Cover for the free end of a gas valve in a 150 °C oven. It keeps purge gas at 1 bar round the parts there, and a technician takes it off to change the valve's seal.

Datum is the valve's end face; outward is positive. From it stands a boss, 18.8 mm across for 3.7 mm, then tapering to 17.6 mm at 5.3 mm, and then a knurled unit 16.5 mm across that ends at 23.8 mm. Behind the face a 30.2 mm step, ramped up from 29.4 mm over its first 1.1 mm, runs back 3.5 mm to a 31.75 mm band you mustn't cover. Two 4-40 threads, 7.5 mm deep, lie opposite each other at radius 13.

Seal with O-rings of 1.78 mm cord: 18.77 mm inside on the boss, 29.87 mm on the step. Purge gas arrives at 29.9 mm, a quarter turn from the threads, by a 1/16 inch tube with a 10-32 nut, needs 11.35 mm of depth, and leaves by a like port opposite. Stay within 40 mm of the face. 500 a year.

A blind cup needs no seal at its closed end, so I turn one from 6061 bar, 34.9 mm across and 39.3 mm long, and anodise it.

The mouth reaches 3.4 mm over the valve's step and stops just short of the band. It holds the large ring in a 33 mm bore and the small one in a 21.5 mm bore, with the valve's face seated between them. An 18.85 mm room then clears the knurled unit by 0.8 mm at its end.

Past that the bore narrows to 10.5 mm. The ports need 11.35 mm of depth, and the wide room would leave only 8 mm of wall; here there is 12.2 mm. The end wall is 4.3 mm thick.

Two long 4-40 screws hold the cover. Their counterbores are 7.8 mm deep, so 1 3/8 inch screws on 0.8 mm sealing washers reach 6 mm into the valve and no head stands out.

CAD program (build123d, mm):

```python
"""Rear chamber: the cover. Origin: the middle of its mouth, z outward; the valve's end face lies at z = 3.4."""

import math
from build123d import *

INCH = 25.4
LEAD = 0.3  # lead-in chamfers and broken edges
UNF_10_32 = (4.83, INCH / 32, 4.1, 5.1)
CHAMBER_D = 34.9
REAR_CHAMBER_L = 39.3
HOUSING_SCREW_R = 13
REAR_PURGE_Z = 33.3
GLAND_EDGE = 0.15
MOUTH_D, MOUTH_L = 33, 2.2
FLOOR_D, FLOOR_DEEP = 30.3, 3.4  # takes the valve's ramp, and seats its face
GLAND_D, GLAND_L = 21.5, 2.4  # gland of the 018 ring
ROOM_D, WELL_D = 18.85, 10.5
REAR_ROOM_Z, REAR_WELL_Z = 28, 35
SCREW_GUIDE_D, SCREW_GUIDE_L, SCREW_WAY_D = 3.2, 6, 3.5  # the screws' holes: short and true beside the 018 gland, wider beyond
REAR_SCREW_BORE = 7.1
REAR_SCREW_DEEP = 7.8
PURGE_BORE = 1
PORT_SINK_D, PORT_TAPPED, PORT_DRILLED = 5.4, 6.6, 7.8
SEAT_D, SEAT_END_D, SEAT_ANGLE = 3.3, 2.1, 20
SEAT_SLOPE = 2 * math.tan(math.radians(SEAT_ANGLE))
SEAT_END = PORT_DRILLED + (SEAT_D - SEAT_END_D) / SEAT_SLOPE
PILOT_D, PILOT_DEEP = 1.65, 11.35


def chamfered(profile):
    """The corners (radius, z) of a turned profile given as (diameter, z) or (diameter, z, chamfer)."""
    points = [Vector(p[0] / 2, p[1]) for p in profile]
    corners = []
    for k, (given, point) in enumerate(zip(profile, points)):
        if len(given) == 2:
            corners.append(point)
        else:
            corners += [point + (near - point).normalized() * given[2] for near in (points[k - 1], points[(k + 1) % len(points)])]
    return [(p.X, p.Y) for p in corners]


def half_section(outside, inside=None):
    """Half of a turned piece's section. Both profiles run toward +z."""
    inside = inside or [(0, outside[0][1]), (0, outside[-1][1])]
    with BuildSketch(Plane.XZ) as section:
        Polygon(*chamfered(outside + inside[::-1]), align=None)
    return section.sketch


def port_cutter(bore, deep):
    """A tube port as a solid: its mouth at z = 0, its passage of that bore down to z = -deep."""
    thread, _, core, _ = UNF_10_32
    steps = [(bore, -deep), (bore, -PILOT_DEEP), (PILOT_D, -PILOT_DEEP), (PILOT_D, -SEAT_END), (SEAT_END_D, -SEAT_END), (SEAT_D, -PORT_DRILLED),
             (core, -PORT_DRILLED), (core, -PORT_TAPPED), (thread, -PORT_TAPPED), (thread, (thread - PORT_SINK_D) / 2), (PORT_SINK_D, 0)]
    with BuildPart() as port:
        revolve(half_section(steps), axis=Axis.Z)
    return port.part


def radial(diameter, z, count):
    """Places evenly round a cylinder, the first on +x, each with its z pointing outward."""
    return [Rot(0, 0, 360 * k / count) * Location((diameter / 2, 0, z), (0, 90, 0)) for k in range(count)]


def pair(radius, angle):
    """Two opposite points."""
    x, y = radius * math.cos(math.radians(angle)), radius * math.sin(math.radians(angle))
    return [(x, y), (-x, -y)]


HOUSING_SCREWS = pair(HOUSING_SCREW_R, 90)


def mouth_profile():
    """The end of a chamber that takes the valve, from its lip inward: glands of the 025 and 018 rings, and the pilot."""
    return [(MOUTH_D, 0, GLAND_EDGE), (MOUTH_D, MOUTH_L), (FLOOR_D, MOUTH_L), (FLOOR_D, FLOOR_DEEP),
            (GLAND_D, FLOOR_DEEP, GLAND_EDGE), (GLAND_D, FLOOR_DEEP + GLAND_L), (ROOM_D, FLOOR_DEEP + GLAND_L, LEAD)]


def rear_chamber_profile():
    return ([(CHAMBER_D, 0, 0.2), (CHAMBER_D, REAR_CHAMBER_L, LEAD)],
            [*mouth_profile(), (ROOM_D, REAR_ROOM_Z), (WELL_D, REAR_ROOM_Z), (WELL_D, REAR_WELL_Z), (0, REAR_WELL_Z), (0, REAR_CHAMBER_L)])


with BuildPart() as chamber:
    revolve(half_section(*rear_chamber_profile()), axis=Axis.Z)
    with Locations(*HOUSING_SCREWS):
        Hole(SCREW_GUIDE_D / 2)
    with Locations(*[(x, y, REAR_CHAMBER_L) for x, y in HOUSING_SCREWS]):
        CounterBoreHole(SCREW_WAY_D / 2, REAR_SCREW_BORE / 2, REAR_SCREW_DEEP, REAR_CHAMBER_L - FLOOR_DEEP - SCREW_GUIDE_L)
    with Locations(*radial(CHAMBER_D, REAR_PURGE_Z, 2)):  # the purge gas's tube, and opposite it the vent
        add(port_cutter(PURGE_BORE, CHAMBER_D / 2), mode=Mode.SUBTRACT)

result = chamber.part
```
